- This is the gripper's side of a quick coupling; crews plug it into the arm's half and lock it with one screw.
- Datum: the joint face and the axis.
- Arm's half, above: Ø65 outside, socket Ø20 with 13.5 mm of free depth. An M8 cone-point screw (90° cone) comes in radially 8 mm above the joint face, 30° to the right of the front. A Ø4 pin opposite the screw, at radius 27, stands 6 mm down from the face.
- Below: four Ø8 posts at x = ±23.5, y = ±10 mm, tapped M4. They must be located sideways, and nothing that holds them may rise above the joint face.
- 200 N hangs from the posts. The screw pushes with about 2,500 N.
- It must not drop if the screw loosens by a turn or two.
- 500 a year, for a wet hall.

The screw's cone presses hard on a small seat, so this half is 7075-T6, turned with its spigot in one piece and then milled.

The spigot is Ø19.95 × 13.3 mm, 0.2 mm short of the socket's free depth, so the faces meet first. Its 90° seat is centred 7.5 mm above the joint face, 0.5 mm under the screw's axis. The cone bears on the seat's upper side and lifts the disc against the arm's half. The seat lies in the floor of a Ø9.6 bore. The screw's end stands 4.4 mm inside the spigot, which is 3.5 turns of M8 before it can come clear.

The disc is 6.5 mm thick: 1 mm for the Ø8.1 post seats and 2.35 mm for the M4 countersinks leave 3.15 mm between them. The heads finish just below the face. One Ø4.2 hole takes the pin, so the halves close one way only.

CAD program (CadQuery, mm):

```python
"""Tool half. z = 0 is the disc's underside, so the joint face lies at z = 6.5; the front is -Y."""

import math
import cadquery as cq


def polar(radius, angle):
    return radius * math.cos(math.radians(angle)), radius * math.sin(math.radians(angle))


EDGE = 0.3  # broken edges and small lead-ins
LEAD = 0.5  # lead-in of spigots and bores
M4_CLEAR = 4.5
M4_SINK = 9.2
POST_X = 23.5
POST_Y = 10
POST_SEAT_D, POST_SEAT = 8.1, 1
COUPLING_D = 65
TOOL_HALF_H = 6.5
SPIGOT_D = 19.95
SPIGOT_H = 13.3
SIDE_SCREW_Z = 8
SIDE_SCREW_TURN = 30  # right of the front
SEAT_BORE, SEAT_R, SEAT_CONE_D = 9.6, 8, 7.8  # the screw's end enters a bore in the spigot, with a 90 degree seat in its floor
SEAT_PILOT, SEAT_PILOT_DEEP = 2.4, 4
SEAT_DROP = 0.5  # the seat lies under the screw's axis, so the cone draws the faces together
SEAT_Z = TOOL_HALF_H + SIDE_SCREW_Z - SEAT_DROP
CLOCK_D = 4
CLOCK_R = 27
CLOCK_PLAY = 0.2
POSTS = [(sx * POST_X, sy * POST_Y) for sy in (-1, 1) for sx in (-1, 1)]

underside = cq.Workplane("XY")
joint = cq.Workplane("XY", origin=(0, 0, TOOL_HALF_H))
seat = cq.Workplane(
    cq.Plane(
        origin=(*polar(SEAT_R, SIDE_SCREW_TURN - 90), SEAT_Z),
        xDir=(0, 0, 1),
        normal=(*polar(1, SIDE_SCREW_TURN - 90), 0),
    )
)

spigot = (
    cq.Workplane("XY")
    .circle(SPIGOT_D / 2)
    .extrude(TOOL_HALF_H + SPIGOT_H)
    .faces(">Z")
    .edges()
    .chamfer(LEAD)
)

half = (
    cq.Workplane("XY")
    .circle(COUPLING_D / 2)
    .extrude(TOOL_HALF_H)
    .edges("%CIRCLE")
    .chamfer(EDGE)
    .union(spigot)
)

half = (
    half.copyWorkplane(seat)
    .circle(SEAT_BORE / 2)
    .extrude(SPIGOT_D / 2, combine="cut")
    .copyWorkplane(seat)
    .cskHole(SEAT_PILOT, SEAT_CONE_D, 90, depth=SEAT_PILOT_DEEP)
)

half = (
    half.copyWorkplane(joint)
    .pushPoints(POSTS)
    .cskHole(M4_CLEAR, M4_SINK, 90)
    .copyWorkplane(underside)
    .pushPoints(POSTS)
    .circle(POST_SEAT_D / 2)
    .extrude(POST_SEAT, combine="cut")
    .copyWorkplane(joint)
    .pushPoints([polar(CLOCK_R, 90 + SIDE_SCREW_TURN)])
    .cskHole(CLOCK_D + CLOCK_PLAY, CLOCK_D + CLOCK_PLAY + 2 * LEAD, 90)
)

result = half
```
